A plasma gun has to hang beside a robot's tool flange, and this part joins the two. Datum: the flange's centre, X toward the gun.

The flange is 160 mm across, with six M10 threads on a 125 mm circle, the first at 30° from X, and a reamed 10 mm dowel hole at x = 62.5. The dowel is pressed into this part and stands 8 mm out of it. A separate steel ring centres the joint; it is pressed into this part and measures 72.06 mm outside and 11 mm long there. The gun's holder stands on the face away from the robot, with a foot 110 mm long in X and 96 mm wide, centred at x = 185. Its four M8 screws are at x = 161 and 209, y = ±32, and reach 11 mm below the face.

Gun and hoses pull with 150 N square to the flange, and the holder's centre should not move by more than 0.1 mm for it. Made singly, one for each booth.

Single orders rule out dies and moulds, so this is a flat plate, laser-cut from 12 mm 5052-H32. That alloy is light and needs no paint.

The outline is a 160 mm disc, which matches the flange, joined to a tongue 106 mm wide that ends at x = 245. The tongue leaves 5 mm round the holder's foot.

The M8 screws set the thickness as drawn: 12 mm takes their 11 mm of thread and nothing comes out at the back. Stiffness asks for more: a pull away from the robot is held by the screws, not by the flange's rim. The axes of the two nearest are at x = 54, and 150 N, 131 mm beyond them, bends the tongue by 0.105 mm. Reckoned from the edge of their heads, at x = 62, it would be 0.09 mm, but two heads don't hold the tongue over its whole width. So the part as drawn misses the limit of 0.1 mm. The plate must be 15 mm thick, which brings the 0.105 mm down to 0.05 mm, and its M10 screws 30 mm long instead of 25 mm.

The laser's edge is too rough for locating, so the 72 mm seat of the ring is milled and the 10 mm dowel hole reamed. The ring then grips by 0.06 mm. Six 11 mm clearance holes and four M8 threads are drilled in a jig.

The part in CadQuery (millimetres):

```python
"""Gun plate."""

import cadquery as cq

FLANGE_D = 160
FLANGE_CIRCLE = 125
TOOL_DOWEL_D = 10
TOOL_SCREW_CLEARANCE = 11
CRADLE_SCREW_D = 8
GUN_PLATE_T, GUN_X, CRADLE_W, GUN_PLATE_BORE = 12, 185, 96, 72

plate = (
    cq.Workplane("XY")
    .box(GUN_X + 60, CRADLE_W + 10, GUN_PLATE_T, centered=(False, True, False))
    .edges("|Z and >X")
    .fillet(8)
    .union(cq.Workplane("XY").circle(FLANGE_D / 2).extrude(GUN_PLATE_T))
)

plate = (
    plate.faces(">Z")
    .workplane(origin=(0, 0, GUN_PLATE_T))
    .pushPoints([(0, 0)])
    .hole(GUN_PLATE_BORE)
    .pushPoints([(FLANGE_CIRCLE / 2, 0)])
    .hole(TOOL_DOWEL_D)
    .polarArray(FLANGE_CIRCLE / 2, 30, 360, 6)
    .hole(TOOL_SCREW_CLEARANCE)
    .pushPoints([(GUN_X + x, y) for y in (-32, 32) for x in (-24, 24)])
    .hole(CRADLE_SCREW_D)
)

result = plate
```
